The base closes a press jack's cylinder and reservoir and carries its pump and valves. Datum: jack axis and underside; angles run from the right, seen from above, with the front at −90°.

- Below: thin sheet on a 55 mm solid boss; two M8 screws, 42 left and right.
- Cylinder: M70x2, seated at height 17.5, its 57x2 seal below.
- Reservoir shell: 98 outside, on a gasket at 32.
- Pump barrel: M16x1.5, radius 84 at −60°, seat at 37.
- Pump link: 8 mm pin, 23 behind the barrel, height 47; fork gap 8.
- Release screw: M10x1 at −20°, height 11.
- Safety screw: M12x1, facing forward, 21 right, height 26; a red cap snaps over it onto a 16 mm spigot, 3 long.
- Drain plug: M8x1 at 190°, height 21.

Inlet, outlet and release close on 6 mm balls, the safety valve on 2.5. A washer under an M4 screw, the keeper, holds the outlet ball in the cylinder's floor. Oil reaches 840 bar. 3,000 a year, damp garages.

Pump, valves and cylinder meet in one block, so the 840 bar oil runs in drillings and needs no pipes. Ductile iron, sand-cast, gives collar, pump boss, link lug and valve bosses with 1.5 degrees of draft. The sole is milled first and is the datum for all ports.

The floor under the piston is 16 mm thick. It rests on the solid boss, so the oil squeezes it more than it bends it. The collar, 111 mm across and 37 high, holds the M70 thread and a 98.8 mm recess for the shell.

Suction starts in the reservoir's floor, where oil stands to the last. Four 3 mm drillings come straight in from outside, each shut by a ball under a set screw.

The safety seat is only 1.2 mm, coined to a band of 1.35, so its spring needs 84 MPa x 1.43 mm² = 120 N. A 4.2 mm seat would need over 1,100 N.

The part in CadQuery (millimetres):

```python
"""Jack base."""

import cadquery as cq
from math import cos, radians, sin, sqrt, tan

JACK_SCREW_X = 42
DRAFT, CAST_R, BLEND_R, EDGE_R = 1.5, 2, 3, 1.5
SOLE_HALF, SOLE_FRONT, SOLE_T, SOLE_R, SOLE_REAR_R = 60, 90, 9, 14, 28
COLLAR_D, COLLAR_H = 111, 37
BLOCK_SIDE, BLOCK_FRONT, BLOCK_CORNER_X, BLOCK_ROOT, BLOCK_R = 51, 81, 8, (-9, -48), 6
RIB_T, RIB_REACH, RIB_SLOPE, RIB_DRAFT, RIB_ANGLES = 7, 64, 58, 6, (45, 135, 235)
FLOOR_Z, TANK_FLOOR_Z, SHELL_PLAY, FACE_STOCK = 16, 32, 0.8, 2
SOLE_THREAD, SOLE_THREAD_L = 8, 14
DRILL_POINT = 140
CORNER_RADIUS = 0.5
COPPER_T = 1
CYLINDER_FOOT_THREAD = 70
WELL_D = 64
WELL_H = 1.5
RELIEF_L = 4
RELIEF_DEPTH = 0.3
SHELL_D = 98
CYLINDER_Z = FLOOR_Z + WELL_H
PUMP_R, PUMP_ANGLE, PUMP_BOSS_D, PUMP_BOSS_H = 84, -60, 27, 53
PUMP_X, PUMP_Y = PUMP_R * cos(radians(PUMP_ANGLE)), PUMP_R * sin(radians(PUMP_ANGLE))
BARREL_D = 16
BARREL_Z = 38
BARREL_PITCH = 1.5
PIVOT_HOLE = 8
LUG_Y, LUG_Z, LUG_R, LUG_T = PUMP_Y + 23, 47, 7.5, 6
PASSAGE_D, CROSS_PASSAGE_D, TANK_PORT_R, RETURN_PORT_R, FLOOR_PORT_R, PUMP_PORT_R = 4.2, 3, 42, 41, 14.5, 81.5
DELIVERY_Z, DELIVERY_MOUTH_R = 5.5, 102.5
GALLERY_Y, GALLERY_Z, GALLERY_MOUTH_X = 51, 26, 50
DRAIN_Y, DRAIN_Z = 59, 15
SAFETY_X, TANK_PORT_Y = TANK_PORT_R * cos(radians(PUMP_ANGLE)), -TANK_PORT_R * sin(radians(PUMP_ANGLE))
PLUG_THREAD, PLUG_L, PLUG_THREAD_L, PLUG_BALL_D = 5, 5, 6.5, 4
DELIVERY_PLUG_SUNK, SOLE_PLUG_SUNK = 5.5, 1
SUMP_ANGLE, SUMP_Z, SUMP_SPOT_D, SUMP_SPOT_DEPTH = 190, 21, 12, 2.5
SUMP_PLUG_D, SUMP_PLUG_PITCH, SUMP_PLUG_L = 8, 1, 8
BALL_D, BALL_POCKET_D, COIN_DEPTH = 6, 7, 0.05
BALL_RISE = sqrt(BALL_D**2 - PASSAGE_D**2) / 2 - COIN_DEPTH
INLET_BOSS_R, INLET_BOSS_D, INLET_BOSS_H = 90, 22, 36
INLET_SEAT_R, INLET_MOUTH_R = 51.5, 100.5
INLET_PLUG_D, INLET_PLUG_PITCH, INLET_PLUG_L, INLET_THREAD_L, INLET_PLUG_BALL_D = 10, 1.5, 8, 10, 8
INLET_PLUG_BALL_R = INLET_MOUTH_R - INLET_PLUG_L - INLET_PLUG_BALL_D / 2
OUTLET_SEAT_Z, KEEPER_R = 10.5, 7
KEEPER_THREAD, KEEPER_PITCH, KEEPER_THREAD_L = 4, 0.7, 6.5
SAFETY_BOSS_D = 20
SAFETY_FACE = 87
SAFETY_SPIGOT_D, SAFETY_SPIGOT_L, SAFETY_SPOT_D, SAFETY_NECK_D, SAFETY_NECK_W = 16, 3, 28, 15, 1.5
SAFETY_SEAT = 56
SAFETY_SEAT_D = 1.2
SAFETY_BALL_D = 2.5
SAFETY_POCKET_D, SAFETY_LEAD_IN_D, SAFETY_THREAD, SAFETY_PITCH, SAFETY_THREAD_L, SAFETY_CORE_L = 8.5, 10, 12, 1, 7, 8.5
SAFETY_BALL_Y = SAFETY_SEAT + sqrt(SAFETY_BALL_D**2 - SAFETY_SEAT_D**2) / 2 - COIN_DEPTH
RELEASE_ANGLE = -20
RELEASE_Z = 11
RELEASE_FACE = 70
RELEASE_BOSS_D, RELEASE_LOBE_W, RELEASE_SPOT_D = 21, 30, 17
RELEASE_SEAT = 37
RELEASE_SEAT_D = 3
RELEASE_THREAD = 10
RELEASE_PITCH = 1
RELEASE_THREAD_R = 46
RELEASE_GLAND_D = 12
RELEASE_GLAND_R = 58
RELEASE_BALL_R = RELEASE_SEAT + sqrt(BALL_D**2 - RELEASE_SEAT_D**2) / 2 - COIN_DEPTH


def sideways(x, y, z):
    """The place whose z axis points to the right and whose y axis points up."""
    return cq.Location(cq.Plane.named("YZ", (x, y, z)))


def underneath(x, y):
    """The place on the underside of the sole whose z axis points down."""
    return cq.Location((x, y, 0), (1, 0, 0), 180)


def radial(angle, r, z):
    """The place at radius r and height z in the jack whose z axis points outward and whose y axis points up."""
    return cq.Location((0, 0, 0), (0, 0, 1), angle) * sideways(r, 0, z)


def polar(angle, r, z):
    """The upright place at radius r and height z in the jack."""
    return cq.Location((0, 0, 0), (0, 0, 1), angle) * cq.Location((r, 0, z))


def forward(y, z=GALLERY_Z):
    """The place y ahead of the jack's axis, in the plane of the safety valve, whose z axis points to the front."""
    return cq.Location(cq.Plane.named("XZ", (SAFETY_X, -y, z)))


def boss_section(place, d, z, flank=DRAFT):
    """The section of a lying boss or rib, its axis at height z, whose flanks run down with draft."""
    lean = radians(flank)
    x, top = d / 2 * cos(lean), z + d / 2 * sin(lean)
    return (
        cq.Workplane(cq.Plane(place))
        .moveTo(-x, top)
        .lineTo(-x - top * tan(lean), 0)
        .lineTo(x + top * tan(lean), 0)
        .lineTo(x, top)
        .threePointArc((0, z + d / 2), (-x, top))
        .close()
    )


def end_stock(place, width, height, depth):
    """The stock in front of an end face that leans back by the draft."""
    leaning = place * cq.Location((0, 0, 0), (1, 0, 0), -DRAFT)
    return cq.Workplane(cq.Plane(leaning)).rect(width, height).extrude(depth)


def standing_boss(r, d, height):
    """On the pump's side of the base, at radius r."""
    cone = cq.Solid.makeCone(d / 2, d / 2 - height * tan(radians(DRAFT)), height)
    boss = cq.Workplane(obj=cone).faces(">Z").edges().fillet(CAST_R)
    return cq.Workplane(obj=boss.val().moved(polar(PUMP_ANGLE, r, 0)))


def link_lug():
    """About the link's pivot; a web falls at 45 degrees into the pump boss."""
    lean, a = radians(DRAFT), LUG_R * sqrt(0.5)
    h = 3 * LUG_R
    foot, head = LUG_T / 2 + h * tan(lean), LUG_T / 2 - h * tan(lean)
    sides = cq.Workplane("XZ").polyline([(-foot, -h), (foot, -h), (head, h), (-head, h)]).close().extrude(4 * LUG_R, both=True)
    return (
        cq.Workplane("YZ")
        .moveTo(LUG_R * cos(lean), LUG_R * sin(lean))
        .threePointArc((0, LUG_R), (-a, a))
        .lineTo(-4.5 * a, -2.5 * a)
        .lineTo(LUG_R * (cos(lean) + 2 * sin(lean)), LUG_R * (sin(lean) - 2 * cos(lean)))
        .close()
        .extrude(LUG_T, both=True)
        .intersect(sides)
        .edges()
        .filter(lambda e: abs(e.Center().x) > LUG_T / 4)
        .fillet(EDGE_R)
        .translate((PUMP_X, LUG_Y, LUG_Z))
    )


def collar_ribs():
    depth = 2 * RIB_T
    back = radial(0, RIB_REACH, SOLE_T) * cq.Location((0, 0, 0), (1, 0, 0), RIB_SLOPE) * cq.Location((0, -depth - RIB_T / 2, 0))
    above = cq.Workplane("XY").box(2 * COLLAR_D, 2 * COLLAR_D, COLLAR_D, centered=(True, True, False))
    rib = boss_section(back, RIB_T, depth, RIB_DRAFT).extrude(COLLAR_H - SOLE_T - CAST_R, both=True).intersect(above)
    return cq.Workplane("XY").newObject([rib.rotate((0, 0, 0), (0, 0, 1), angle).val() for angle in RIB_ANGLES])


def release_boss():
    place = radial(RELEASE_ANGLE, RETURN_PORT_R, 0)
    return boss_section(place, RELEASE_BOSS_D, RELEASE_Z).extrude(RELEASE_FACE + FACE_STOCK - RETURN_PORT_R)


def safety_boss():
    boss = boss_section(forward(SAFETY_FACE + 2 * FACE_STOCK, 0), SAFETY_BOSS_D, GALLERY_Z).extrude(-SAFETY_BOSS_D - FACE_STOCK)
    return boss.cut(end_stock(forward(SAFETY_FACE + FACE_STOCK), 2 * SAFETY_BOSS_D, 4 * SAFETY_BOSS_D, SAFETY_BOSS_D))


def base_sole():
    lobe = radians(RELEASE_ANGLE)
    outline = (
        cq.Sketch()
        .push([(0, (SOLE_HALF - SOLE_FRONT) / 2)])
        .rect(2 * SOLE_HALF, SOLE_HALF + SOLE_FRONT)
        .reset()
        .vertices("<Y")
        .fillet(SOLE_R)
        .reset()
        .vertices(">Y")
        .fillet(SOLE_REAR_R)
        .reset()
        .push([(SOLE_FRONT / 2 * cos(lobe), SOLE_FRONT / 2 * sin(lobe))])
        .rect(SOLE_FRONT, RELEASE_LOBE_W, angle=RELEASE_ANGLE)
        .reset()
        .clean()
        # The two corners where the lobe leaves the side of the sole
        .vertices(cq.selectors.BoxSelector((SOLE_HALF - 1, -SOLE_HALF, -1), (SOLE_HALF + 1, 0, 1)))
        .fillet(BLEND_R)
        .reset()
    )
    beyond = cq.Workplane(cq.Plane(radial(RELEASE_ANGLE, RELEASE_FACE + FACE_STOCK, 0))).circle(RELEASE_BOSS_D).extrude(SOLE_HALF)
    return (
        cq.Workplane("XY")
        .placeSketch(outline)
        .extrude(SOLE_T, taper=DRAFT)
        .faces(">Z")
        .edges()
        .fillet(EDGE_R)
        .cut(beyond)
    )


def blend(body, feature, radius):
    """Joins a feature to the body and fillets the edges where they meet, above the ground."""
    own = cq.Compound.makeCompound(body.edges().vals() + feature.edges().vals())

    def is_joint(edge):
        middle = cq.Vertex.makeVertex(*edge.positionAt(0.5).toTuple())
        return edge.Center().z > 0.01 and middle.distance(own) > 0.001

    return body.union(feature).edges().filter(is_joint).fillet(radius)


def jack_base_body():
    """The outside of the base as cast: collar and valve block, with bosses, lug, ribs and sole blended in."""
    features = [(standing_boss(PUMP_R, PUMP_BOSS_D, PUMP_BOSS_H), BLEND_R), (link_lug(), CAST_R),
                (collar_ribs(), BLEND_R), (release_boss(), BLEND_R), (base_sole(), CAST_R)]
    block = [(0, 0), BLOCK_ROOT, (BLOCK_CORNER_X, -BLOCK_FRONT), (PUMP_X, -BLOCK_FRONT), (BLOCK_SIDE, PUMP_Y), (BLOCK_SIDE, 0)]
    plan = (
        cq.Sketch()
        .circle(COLLAR_D / 2)
        .face(cq.Wire.makePolygon([cq.Vector(x, y, 0) for x, y in block], close=True))
        .clean()
        .vertices(cq.selectors.BoxSelector((-COLLAR_D, -COLLAR_D, -1), (COLLAR_D, -1, 1)))
        .fillet(BLOCK_R)
        .reset()
    )
    body = cq.Workplane("XY").placeSketch(plan).extrude(COLLAR_H, taper=DRAFT).faces(">Z").edges().fillet(CAST_R)
    for feature, radius in features:
        body = blend(body, feature, radius)
    # The end of the release boss leans back by the draft
    release_end = radial(RELEASE_ANGLE, RELEASE_FACE + FACE_STOCK, -1)
    return (
        body.cut(end_stock(release_end, RELEASE_LOBE_W + 2 * BLEND_R, 2 * COLLAR_H, FACE_STOCK))
        .union(safety_boss())
        .union(standing_boss(INLET_BOSS_R, INLET_BOSS_D, INLET_BOSS_H))
    )


def turned(*outline):
    """A round piece from its half section, corner by corner: radius and z."""
    return cq.Workplane("XZ").polyline(outline).close().revolve(360, (0, 0, 0), (0, 1, 0))


def bored(d, depth):
    """What a reamer, tap or flat drill takes away, from outside the casting's skin."""
    return turned((0, FACE_STOCK), (d / 2, FACE_STOCK), (d / 2, -depth), (0, -depth))


def drilled(d, depth, point=DRILL_POINT):
    """What a drill takes away, from outside the casting's skin down to its point."""
    return turned((0, FACE_STOCK), (d / 2, FACE_STOCK), (d / 2, -depth), (0, -depth - d / 2 / tan(radians(point / 2))))


def countersunk(d, point=90):
    flare = tan(radians(point / 2))
    return turned((0, FACE_STOCK), (d / 2 + FACE_STOCK * flare, FACE_STOCK), (0, -d / 2 / flare))


def seated(d, seat_d, depth):
    """A valve's pocket: the drill's cone leads the ball onto the edge of the seat, which lies at depth."""
    return drilled(d, depth - (d - seat_d) / 2 / tan(radians(DRILL_POINT / 2)))


def tapped(d, depth):
    return [countersunk(d + 0.5), bored(d, depth)]


def plugged(depth, sunk=0):
    """A cross passage, closed by a ball that a set screw drives onto its edge."""
    seat = sunk + PLUG_L + (PLUG_BALL_D + sqrt(PLUG_BALL_D**2 - CROSS_PASSAGE_D**2)) / 2
    return [seated(PASSAGE_D, CROSS_PASSAGE_D, seat), bored(PLUG_THREAD, sunk + PLUG_THREAD_L), drilled(CROSS_PASSAGE_D, depth)]


def base_ports():
    """The holes of the base by name: the mouth, with z outward, and the cuts made from it. Passages run to the axis that they meet, or just past."""
    shoulder, barrel, gland = SAFETY_FACE - SAFETY_SPIGOT_L, PUMP_BOSS_H - BARREL_Z, RELEASE_FACE - RELEASE_GLAND_R
    pump_floor = BARREL_Z - COPPER_T
    plug_seat = INLET_MOUTH_R - INLET_PLUG_BALL_R + sqrt(INLET_PLUG_BALL_D**2 - BALL_POCKET_D**2) / 2
    fixing = [drilled(6.8, SOLE_THREAD_L + 3), *tapped(SOLE_THREAD, SOLE_THREAD_L)]
    return {
        # Suction: down from the reservoir, then outward through the inlet valve to the pump
        "suction": (polar(PUMP_ANGLE, TANK_PORT_R, TANK_FLOOR_Z), [drilled(PASSAGE_D, TANK_FLOOR_Z - DRAIN_Z + 0.5)]),
        "inlet valve": (radial(PUMP_ANGLE, INLET_MOUTH_R, GALLERY_Z), [
            seated(INLET_PLUG_D - INLET_PLUG_PITCH, BALL_POCKET_D, plug_seat), *tapped(INLET_PLUG_D, INLET_THREAD_L),
            seated(BALL_POCKET_D, PASSAGE_D, INLET_MOUTH_R - INLET_SEAT_R), drilled(PASSAGE_D, INLET_MOUTH_R - TANK_PORT_R + 0.5)]),
        # Delivery: down from the pump, inward, and up through the outlet valve in the cylinder's floor
        "pump": (polar(PUMP_ANGLE, PUMP_R, PUMP_BOSS_H), [
            bored(BARREL_D - BARREL_PITCH, barrel + COPPER_T), *tapped(BARREL_D, barrel - BARREL_PITCH)]),
        "pump port": (polar(PUMP_ANGLE, PUMP_PORT_R, pump_floor), [drilled(PASSAGE_D, pump_floor - DELIVERY_Z + 0.5)]),
        "delivery": (radial(PUMP_ANGLE, DELIVERY_MOUTH_R, DELIVERY_Z), plugged(DELIVERY_MOUTH_R - FLOOR_PORT_R + 0.5, DELIVERY_PLUG_SUNK)),
        "outlet valve": (polar(PUMP_ANGLE, FLOOR_PORT_R, FLOOR_Z), [
            seated(BALL_POCKET_D, PASSAGE_D, FLOOR_Z - OUTLET_SEAT_Z), drilled(PASSAGE_D, FLOOR_Z - DELIVERY_Z + 0.5)]),
        "keeper": (polar(PUMP_ANGLE, KEEPER_R, FLOOR_Z), [
            drilled(KEEPER_THREAD - KEEPER_PITCH, KEEPER_THREAD_L + 1.5), *tapped(KEEPER_THREAD, KEEPER_THREAD_L)]),
        # Overload: a cross gallery feeds the safety valve from the pump, and two drillings drain it to the suction port
        "gallery": (sideways(GALLERY_MOUTH_X, -GALLERY_Y, GALLERY_Z), plugged(GALLERY_MOUTH_X - SAFETY_X + SAFETY_SEAT_D)),
        "safety valve": (forward(SAFETY_FACE), [
            drilled(SAFETY_THREAD - SAFETY_PITCH, SAFETY_CORE_L), *tapped(SAFETY_THREAD, SAFETY_THREAD_L),
            seated(SAFETY_POCKET_D - 0.2, SAFETY_SEAT_D, SAFETY_FACE - SAFETY_SEAT), drilled(SAFETY_LEAD_IN_D, SAFETY_CORE_L, 60),
            bored(SAFETY_POCKET_D, SAFETY_FACE - SAFETY_SEAT - 2), drilled(SAFETY_SEAT_D, SAFETY_FACE - GALLERY_Y)]),
        "drain drop": (underneath(SAFETY_X, -DRAIN_Y), plugged(GALLERY_Z, SOLE_PLUG_SUNK)),
        "drain": (forward(shoulder, DRAIN_Z), plugged(shoulder - TANK_PORT_Y + 0.5)),
        # Release: down from the cylinder's floor, outward past the ball, and up to the reservoir
        "release port": (polar(RELEASE_ANGLE, FLOOR_PORT_R, FLOOR_Z), [drilled(PASSAGE_D, FLOOR_Z - RELEASE_Z + 2)]),
        "release valve": (radial(RELEASE_ANGLE, RELEASE_FACE, RELEASE_Z), [
            bored(RELEASE_SPOT_D, 0), countersunk(RELEASE_GLAND_D + 1.5, 60), drilled(RELEASE_GLAND_D - 0.2, gland),
            bored(RELEASE_GLAND_D, gland - 1), drilled(RELEASE_THREAD - RELEASE_PITCH, RELEASE_FACE - RELEASE_THREAD_R + 2),
            bored(RELEASE_THREAD, RELEASE_FACE - RELEASE_THREAD_R),
            seated(BALL_POCKET_D, RELEASE_SEAT_D, RELEASE_FACE - RELEASE_SEAT), drilled(RELEASE_SEAT_D, RELEASE_FACE - FLOOR_PORT_R)]),
        "return": (polar(RELEASE_ANGLE, RETURN_PORT_R, TANK_FLOOR_Z), [drilled(PASSAGE_D, TANK_FLOOR_Z - RELEASE_Z)]),
        # Oil change: down from the reservoir, and out to the plug in the collar
        "sump": (polar(SUMP_ANGLE, RETURN_PORT_R, TANK_FLOOR_Z), [drilled(PASSAGE_D, TANK_FLOOR_Z - SUMP_Z + 0.5)]),
        "sump outlet": (radial(SUMP_ANGLE, COLLAR_D / 2, SUMP_Z), [
            bored(SUMP_SPOT_D, SUMP_SPOT_DEPTH), drilled(SUMP_PLUG_D - SUMP_PLUG_PITCH, COLLAR_D / 2 - RETURN_PORT_R),
            bored(SUMP_PLUG_D, SUMP_SPOT_DEPTH + SUMP_PLUG_L)]),
        "link pivot": (sideways(PUMP_X + LUG_T / 2, LUG_Y, LUG_Z), [drilled(PIVOT_HOLE, LUG_T + 1)]),
        "left fixing": (underneath(-JACK_SCREW_X, 0), fixing),
        "right fixing": (underneath(JACK_SCREW_X, 0), fixing),
    }


def base_seats():
    """The turned recess: seat of the shell, M70 x 2 with its relief, the cylinder's seat, and the well for its seal."""
    shell, thread, well = (SHELL_D + SHELL_PLAY) / 2, CYLINDER_FOOT_THREAD / 2, WELL_D / 2
    relief, first = thread + RELIEF_DEPTH, CYLINDER_Z + RELIEF_L
    return (
        cq.Workplane("XZ")
        .moveTo(0, COLLAR_H)
        .lineTo(shell + 1, COLLAR_H)
        .lineTo(shell, COLLAR_H - 1)
        .lineTo(shell, TANK_FLOOR_Z + CORNER_RADIUS)
        .tangentArcPoint((shell - CORNER_RADIUS, TANK_FLOOR_Z), relative=False)
        .lineTo(relief, TANK_FLOOR_Z)
        .lineTo(thread, TANK_FLOOR_Z - RELIEF_DEPTH)
        .lineTo(thread, first)
        .lineTo(relief, first)
        .lineTo(relief, CYLINDER_Z)
        .lineTo(well, CYLINDER_Z)
        .lineTo(well, FLOOR_Z + CORNER_RADIUS)
        .tangentArcPoint((well - CORNER_RADIUS, FLOOR_Z), relative=False)
        .lineTo(0, FLOOR_Z)
        .close()
        .revolve(360, (0, 0, 0), (0, 1, 0))
    )


base = jack_base_body().cut(base_seats())

# The spigot for the red cap, with a neck for its bead
shoulder = cq.Plane(forward(SAFETY_FACE - SAFETY_SPIGOT_L))
base = (
    base.cut(cq.Workplane(shoulder).circle(SAFETY_SPOT_D / 2).extrude(SAFETY_BOSS_D))
    .union(cq.Workplane(shoulder).circle(SAFETY_NECK_D / 2).extrude(SAFETY_NECK_W))
    .union(cq.Workplane(cq.Plane(forward(SAFETY_FACE))).circle(SAFETY_SPIGOT_D / 2).extrude(SAFETY_NECK_W - SAFETY_SPIGOT_L))
)

for mouth, cuts in base_ports().values():
    port = cuts[0]
    for cut in cuts[1:]:
        port = port.union(cut)
    base = base.cut(cq.Workplane(obj=port.val().moved(mouth)))

# The coined seats of inlet, outlet, release and safety valve
for place, d in [
    (radial(PUMP_ANGLE, INLET_SEAT_R + BALL_RISE, GALLERY_Z), BALL_D),
    (polar(PUMP_ANGLE, FLOOR_PORT_R, OUTLET_SEAT_Z + BALL_RISE), BALL_D),
    (radial(RELEASE_ANGLE, RELEASE_BALL_R, RELEASE_Z), BALL_D),
    (forward(SAFETY_BALL_Y), SAFETY_BALL_D),
]:
    ball = cq.Workplane("XY").sphere(d / 2)
    base = base.cut(cq.Workplane(obj=ball.val().moved(place)))

result = base
```
